Design the end wall by which a sealed connector box hangs on the back of a robot's base, in a dusty hall. Heights are from the robot's mounting face and widths from its centre plane. The wall closes a folded channel of 2 mm stainless sheet, 300 mm wide and 25 to 184 mm high, with 4 mm outer radii at the bottom; a lid gasket lies on its upper edge. Four M8 screws enter the base at 125 mm to each side, 55 and 150 mm up. The cable trunk comes through at 100 mm, in a split gland 130 × 80 mm whose M5 screws sit 54 mm to each side and 22 mm above and below. The wall carries the box, some 10 kg, and the pull of the cables. One goes into each of 300 robots a year.

The wall has to carry the box, take threads and be welded tight to thin sheet. It is 4 mm stainless 304, the same metal as the channel, and twice as thick because the gland's M5 screws thread straight into it: 4 mm gives five turns.

The outline is laser-cut to the channel's outer shape, with the same 4 mm lower corners, so the weld can run unbroken from lip to lip. The top stays straight for the gasket.

The cable opening is 80 × 56 mm with 12 mm corners. The gland overlaps it by 25 mm at the sides and 12 mm above and below, which leaves a flat face to seal on. The M8 holes are 9 mm. The small threaded holes are drilled and tapped in a jig after cutting.

The part in build123d (millimetres):

```python
"""Box front, lying flat: x is the width from the robot's centre plane, y the height from its mounting face, z the thickness."""

import math
from build123d import *

def rectangle(u0, u1, v0, v1, radius=0):
    return [(u0, v0, radius), (u1, v0, radius), (u1, v1, radius), (u0, v1, radius)]


CLEAR = {3: 3.2, 4: 4.5, 5: 5.5, 6: 6.6, 8: 9, 10: 11, 12: 13.5, 16: 17.5, 20: 24, 24: 26}
BOX_SCREWS = [(y, z) for y in (-125, 125) for z in (55, 150)]
BOX_T = 2
BOX_R = 2
BOX_HALF = 150
BOX_Z = (25, 184)
BOX_END, BOX_END_T = [(-BOX_HALF, BOX_Z[0], BOX_R + BOX_T), (BOX_HALF, BOX_Z[0], BOX_R + BOX_T), (BOX_HALF, BOX_Z[1]), (-BOX_HALF, BOX_Z[1])], 4
TRUNK_Z = 100
BOX_INLET = rectangle(-40, 40, TRUNK_Z - 28, TRUNK_Z + 28, 12)
GLAND_SCREWS = [(-54, 22), (54, 22)]
INLET_SCREWS = [(y, TRUNK_Z + way * z) for way in (1, -1) for y, z in GLAND_SCREWS]
CUT = Mode.SUBTRACT


def outline(corners, plane=Plane.XY):
    """A sketch of straight sides and round corners."""
    points, turns = [Vector(c[0], c[1]) for c in corners], []
    for k, (corner, p) in enumerate(zip(corners, points)):
        radius = corner[2] if len(corner) > 2 else 0
        a, b = (points[k - 1] - p).normalized(), (points[(k + 1) % len(points)] - p).normalized()
        half = math.radians(a.get_angle(b)) / 2
        turns.append([p + a * radius / math.tan(half), p + (a + b).normalized() * radius * (1 / math.sin(half) - 1), p + b * radius / math.tan(half)] if radius else [p])
    with BuildSketch(plane) as sketch:
        with BuildLine():
            for before, turn in zip(turns[-1:] + turns, turns):
                Line(before[-1], turn[0])
                if len(turn) > 1:
                    ThreePointArc(*turn)
        make_face()
    return sketch.sketch


def flat_plate(corners, thickness, *hole_sets):
    """A plate on z = 0 with sets of through holes (diameter, places)."""
    with BuildPart() as plate:
        extrude(outline(corners), thickness)
        for diameter, places in hole_sets:
            with Locations(*places):
                Hole(diameter / 2)
    return plate.part


with BuildPart() as wall:
    add(flat_plate(BOX_END, BOX_END_T, (CLEAR[8], BOX_SCREWS), (5, INLET_SCREWS)))
    extrude(outline(BOX_INLET), BOX_END_T, mode=CUT)

result = wall.part
```
